Hold a line sensor over the edge of a turning wafer. Datum: the centre of your part's foot on a deck, x towards the wafer's centre.

The sensing line is at x 31. Tips pass under it up to height 71, reaching back to x 26.7. A support block meets your part at x 9 and along its side at y 6.5, up to height 35.5. Its two M3 screws enter that side at x 6, heights 7.5 and 27.5. Above the block, your part passes a cover slot 14 mm wide that starts at x -10.2.

On top go a 2 mm plate, which carries the cap, and a sensor board that must take its position from your part, not from the plate. The array looks down at a strip 12 mm long. The board's lead, with a 7 x 2.8 mm plug, must run down inside, from a socket under the board at x -1. The head weighs about 0.11 kg. Stray light must be kept out. 200 a year.

The sensor has to hang over the rim from one side, so the post is an inverted L, milled from one block of 6061 with no joint to shift. The column is 18 x 13 mm, which leaves 0.5 mm a side in the slot. The jaw's underside is at 74 mm, 3 mm above the tips, with a 3.2 mm radius in the corner.

The top is at 86.5 mm. Around the sensing line a land rises 2.5 mm, through the 2 mm plate, so the board rests on the land alone. Two 2.5 mm dowels and two screws fix it there.

Light enters through a slit 1.5 mm wide along the radius and reaches the array through a 12 x 7 mm well. An 8.5 mm bore takes lead and plug down the column, under a pocket for the socket. The bore's centre is at x -1, which leaves metal beside the M3 threads. Nickel plating finishes it, but it leaves the walls of slit and well bright, and they would mirror light that glances in under the jaw up to the array. So both are painted with matt black epoxy after plating. The land's top and its holes are masked for this, because they locate the board.

CAD program (OpenSCAD, mm):

```openscad
/*
Sensor post. Its origin is the middle of the foot.

Finish: nickel plated, then slit and well painted with matt black epoxy; the land's top and its holes stay free of paint.
*/

$fn = 96;
eps = 0.01;

PITCH = [[1.6, 0.35], [2, 0.4], [2.5, 0.45], [3, 0.5], [4, 0.7], [5, 0.8], [6, 1], [8, 1.25]];
DOWEL_TIGHT = 0.02;
LEAD_IN = 0.4;
POST_THREAD_DEPTH = 7.5;
PLATE = 6.5;
DECK_LOW = 94;
DECK_TOP = DECK_LOW + PLATE;
AXIS = [63.5, 0];
WAFER_D = 300;
POST_BACK = -126.5;
POST_FRONT = -108.5;
JAW_END = -66;
POST_W = 13;
JAW_LOW = 174.5;
POST_TOP = 187;
THROAT_R = 3.2;
POST_MID = (POST_BACK + POST_FRONT) / 2;
SENSE_X = AXIS[0] - WAFER_D / 2;
SLIT_W = 1.5;
SLIT_DEEP = 2.5;
SLIT_END = -97;
SLIT_R = 6;
LAND_L = 24;
LAND_H = 2.5;
LAND_SCREWS = [[-9, -2.8], [9, 2.8]];  // from the sensing line
LAND_PINS = [[-9, 3.7], [9, -3.7]];
LAND_PIN = 2.5;
LAND_PIN_DEPTH = 5.5;
WELL = [12, 7, 13.5];
PLUG_POCKET = [9, 10, 9.5];
POCKET_R = 2.7;
BORE_X = -118.5;
CABLE_BORE = 8.5;
POST_TOP_XS = [-106, -69.5];
POST_SCREWS = [[-111.5, 108], [-111.5, 128]];  // x and z of the M3 screws in the side, before POST_MID and DECK_TOP are taken off

POST_H = POST_TOP - DECK_TOP;
LAND_X = SENSE_X - POST_MID;
LAND_TOP = POST_H + LAND_H;
jaw = JAW_LOW - DECK_TOP;


// A hole down from the origin.
module bore(d, depth) {
    translate([0, 0, -depth]) cylinder(d = d, h = depth + eps);
}

// A blind thread, with its core hole three pitches deeper.
module tapped(size, depth) {
    pitch = lookup(size, PITCH);
    bore(size, depth);
    bore(size - pitch, depth + 3 * pitch);
}

// A blind dowel hole, with the drilled room that the reamer needs under it.
module reamed(d, depth) {
    bore(d, depth);
    bore(round(10 * (d - 0.2)) / 10, depth + 0.9);
}

// A pocket with round corners, down from the land's height.
module pocket(size) {
    translate([0, 0, LAND_TOP - size[2]])
        linear_extrude(size[2] + eps)
            offset(r = POCKET_R)
                square([size[0] - 2 * POCKET_R, size[1] - 2 * POCKET_R], center = true);
}

// An inverted L with the land on top and a lead-in at its toe.
module post_side() {
    back = POST_BACK - POST_MID;
    front = POST_FRONT - POST_MID;
    end = JAW_END - POST_MID;
    polygon(concat(
        [[back, 0], [front - 2 * LEAD_IN, 0], [front, 2 * LEAD_IN]],
        [for (i = [0:24]) let (a = 180 - 90 * i / 24)
            [front + THROAT_R + THROAT_R * cos(a), jaw - THROAT_R + THROAT_R * sin(a)]],
        [[end, jaw], [end, POST_H],  // seat of the cap plate
         [LAND_X + LAND_L / 2, POST_H], [LAND_X + LAND_L / 2, LAND_TOP],
         [LAND_X - LAND_L / 2, LAND_TOP], [LAND_X - LAND_L / 2, POST_H],
         [back, POST_H]]
    ));
}

// The slit that the line sensor looks through.
module slit() {
    reach = JAW_END - SLIT_END;
    rotate([90, 0, 0])
        linear_extrude(SLIT_W, center = true)
            translate([JAW_END - POST_MID, jaw + SLIT_DEEP - SLIT_R])
                hull()
                    for (x = [-reach, reach])
                        translate([x, 0]) circle(SLIT_R);
}

difference() {
    rotate([90, 0, 0]) linear_extrude(POST_W, center = true) post_side();

    slit();

    translate([LAND_X, 0, 0]) pocket(WELL);
    translate([BORE_X - POST_MID, 0, 0]) pocket(PLUG_POCKET);
    translate([BORE_X - POST_MID, 0, POST_H]) bore(CABLE_BORE, POST_H + eps);

    for (x = POST_TOP_XS)
        translate([x - POST_MID, 0, POST_H]) tapped(2.5, POST_THREAD_DEPTH);
    for (p = LAND_SCREWS)
        translate([LAND_X + p[0], p[1], LAND_TOP]) tapped(2.5, POST_THREAD_DEPTH);
    for (p = LAND_PINS)
        translate([LAND_X + p[0], p[1], LAND_TOP]) reamed(LAND_PIN - DOWEL_TIGHT, LAND_PIN_DEPTH);
    for (p = POST_SCREWS)
        translate([p[0] - POST_MID, POST_W / 2, p[1] - DECK_TOP])
            rotate([-90, 0, 0]) tapped(3, POST_THREAD_DEPTH);
}
```
